This ring is the upper seat for eight die springs round the driver of a punch tool. Heights are in mm from a shoulder on the driver.

- Driver: 69.7 across below the shoulder, 66.7 thread above it. A nut, 88.9 across, clamps this ring on the shoulder with its seat at +5.5.
- Springs: for 20 holes, 64 free length, 32.3 N/mm each, on a 97 circle at 45 degrees. Their lower ends rest at -58.5 on a support ring that rises 10 in use.
- Total spring force at rest: about 2.4 kN, without adjustment.
- A hardened dowel, 9.525 × 38.1, guides each spring from inside. It is carried by this ring, with its free end at -35.3, and must be removable.
- Oiled, 300 strokes a minute.
- Diameter available: 140.
- 500 rings a year.

The rest force fixes the pocket floor. A load of 2.4 kN on 258 N/mm is 9.2 mm of deflection, so the springs stand 54.8 mm long and the floor lies 3.7 mm below the shoulder.

The upper spring ends do not slide, so unhardened C45 is enough. The ring is turned from heavy tube, and pockets and pin seats are cut in one set-up for equal depth.

It is 120.7 mm across and 27.5 mm high. The pockets are 20 mm wide and 18.3 mm deep, with 1.85 mm of wall outside them. A lip 5.5 mm thick, with a 66.9 mm bore, passes the driver's thread and is clamped on the shoulder.

Each dowel is pressed 6.5 mm deep into a hole reamed 0.03 mm under its size. A 4.8 mm vent above it lets air out and a drift in. The vents open outside the nut, which leaves them uncovered.

CAD program (CadQuery, mm):

```python
"""Spring ring, the way up it works. z = 0 is its underside, 22 below the driver's shoulder.

DRIVER_Z, NUT_Z and RING_Z are heights in the whole tool, from the foot of the punch holder that the driver is screwed on.
"""

import cadquery as cq

INCH = 25.4
EDGE = 0.5  # broken edges
HOLDER_H = 55.5
GAP = 1  # between holder and driver, as set for a new punch
DRIVER_Z, DRIVER_H = HOLDER_H + GAP, 91.5
RING_BORE = 70  # of both rings
BARREL_TOP = 75.5
NUT_H = 10
NUT_SUNK = 0.5  # under the strike face, clear of the ram
NUT_Z = DRIVER_Z + DRIVER_H - NUT_SUNK - NUT_H
RING_D, RING_H, RING_CHAMFER = 120.7, 27.5, 0.8
RING_Z = NUT_Z - RING_H
LIP_BORE, LIP_Z = 66.9, DRIVER_Z + BARREL_TOP - RING_Z  # the lip lies on the barrel's shoulder and fixes the preload
SPRING_N, SPRING_CIRCLE, SPRING_ANGLE = 8, 97, 4.5
POCKET_D, POCKET_DEPTH = 20, 18.3  # for a die spring ISO 10243
VENT_D = 4.8  # lets the air out, and a drift in to drive the pin out
PIN_D = 3 / 8 * INCH
PIN_HOLE_D, PIN_DEPTH = PIN_D - 0.03, 6.5  # pressed home on a flat floor
PIN_PILOT_D, PIN_REAMED = 9.3, PIN_DEPTH - 0.6  # the pin's tapered tip clears what the reamer leaves


def turned(*corners):
    """Revolves a section, given as (diameter, z) corners, about z."""
    return (
        cq.Workplane("XZ")
        .polyline([(d / 2, z) for d, z in corners])
        .close()
        .revolve(360, (0, 0, 0), (0, 1, 0))
    )


ring = turned(
    (RING_BORE + 2 * RING_CHAMFER, 0),
    (RING_D - 2 * RING_CHAMFER, 0),
    (RING_D, RING_CHAMFER),
    (RING_D, RING_H - RING_CHAMFER),
    (RING_D - 2 * RING_CHAMFER, RING_H),
    (LIP_BORE + 2 * RING_CHAMFER, RING_H),
    (LIP_BORE, RING_H - RING_CHAMFER),
    (LIP_BORE, LIP_Z),
    (RING_BORE, LIP_Z),
    (RING_BORE, RING_CHAMFER),
)

# spring pocket, pin hole and vent, from the underside up
pocket = turned(
    (0, 0),
    (POCKET_D + 2 * EDGE, 0),
    (POCKET_D, EDGE),
    (POCKET_D, POCKET_DEPTH),
    (PIN_HOLE_D + EDGE, POCKET_DEPTH),
    (PIN_HOLE_D, POCKET_DEPTH + EDGE / 2),
    (PIN_HOLE_D, POCKET_DEPTH + PIN_REAMED),
    (PIN_PILOT_D, POCKET_DEPTH + PIN_REAMED),
    (PIN_PILOT_D, POCKET_DEPTH + PIN_DEPTH),
    (VENT_D, POCKET_DEPTH + PIN_DEPTH),
    (VENT_D, RING_H),
    (0, RING_H),
).val()

pockets = (
    cq.Workplane("XY")
    .polarArray(SPRING_CIRCLE / 2, SPRING_ANGLE, 360, SPRING_N)
    .eachpoint(lambda loc: pocket.moved(loc))
)

result = ring.cut(pockets)
```
